Two stages of the gear train in a microscope's focus knob use the same small gear, so 2,000 are needed a year. It turns on a fixed, ground 2 mm pin and is greased. Along that pin, the wheel it drives fills 0 to 1.5 mm (40 teeth, module 0.4, profile shift -0.3, axis 10.4 mm away), the brass wheel that turns with it fills 2 to 3.5 mm (bore 3.5 mm, 16.6 mm across its teeth, so that the two wheels overlap), the free length is from -0.1 to 3.6 mm, and the torque reaches 56 N mm when the coarse knob is forced against its stop.

This gear has to drive one wheel and carry another that overlaps it, in 3.7 mm of length. I make it 3.5 mm long, which leaves 0.2 mm of end play.

The first 2 mm are teeth. They cover the driven wheel's 1.5 mm, and the other 0.5 mm keeps the wheels apart. Their end face is also the shoulder that the carried wheel is pressed against. Its seat is knurled, 3.515 mm across for the 3.5 mm bore, with a 0.15 mm chamfer to start it.

A distance of 10.4 mm at module 0.4 gives 12 teeth. The +0.3 shift pairs with the wheel and avoids undercut at this low count.

The worst tooth load is 56/2.4 = 23 N. By the Lewis formula that is 23/(1.5 x 0.4 x 0.245), about 157 MPa, and the shift thickens the root further. Stainless 303 bears this, and it turns and hobs well from bar. The 2.05 mm bore runs on the pin with 0.05 mm of play.

The model, in CadQuery:

```python
"""Reduction pinion."""

from math import acos, cos, pi, radians, sin, tan
import cadquery as cq

RUN = 0.05
SMALL_PRESS = 0.015  # interference of the wheels' knurled seats
GEAR_M = 0.4
PINION_TEETH = 12
SHIFT = 0.3
BACKLASH = 0.03
GEAR_W = 1.5
GEAR_STEP = 2
ARBOR_D = 2
HUB_D = 3.5


def teeth(module, count, z0, z1, shift=0):
    """A 20 degree involute gear with a tooth on +x."""
    pitch, angle = module * count / 2, radians(20)
    base, root, tip = pitch * cos(angle), pitch + module * (shift - 1.25), pitch + module * (shift + 1)
    middle = (base + tip) / 2
    half = (pi * module / 2 + 2 * shift * module * tan(angle) - BACKLASH) / (2 * pitch) + tan(angle) - angle

    def flank(k, side, r):
        roll = acos(min(base / r, 1))
        a = 2 * pi * k / count + side * (half - tan(roll) + roll)
        return r * cos(a), r * sin(a)

    outline = cq.Workplane("XY", origin=(0, 0, z0)).moveTo(*flank(0, -1, root))
    for k in range(count):
        outline = (
            outline.lineTo(*flank(k, -1, base))
            .threePointArc(flank(k, -1, middle), flank(k, -1, tip))
            .lineTo(*flank(k, 1, tip))
            .threePointArc(flank(k, 1, middle), flank(k, 1, base))
            .lineTo(*flank(k, 1, root))
        )
        if k < count - 1:
            outline = outline.lineTo(*flank(k + 1, -1, root))
    return outline.close().extrude(z1 - z0)


hub = (
    cq.Workplane("XY", origin=(0, 0, 1))
    .circle((HUB_D + SMALL_PRESS) / 2)
    .extrude(GEAR_STEP + GEAR_W - 1)
    .faces(">Z")
    .edges()
    .chamfer(0.15)
)

pinion = (
    teeth(GEAR_M, PINION_TEETH, 0, GEAR_STEP, SHIFT)
    .union(hub)
    .faces(">Z")
    .workplane(origin=(0, 0, 0))
    .hole(ARBOR_D + RUN)
)

result = pinion
```
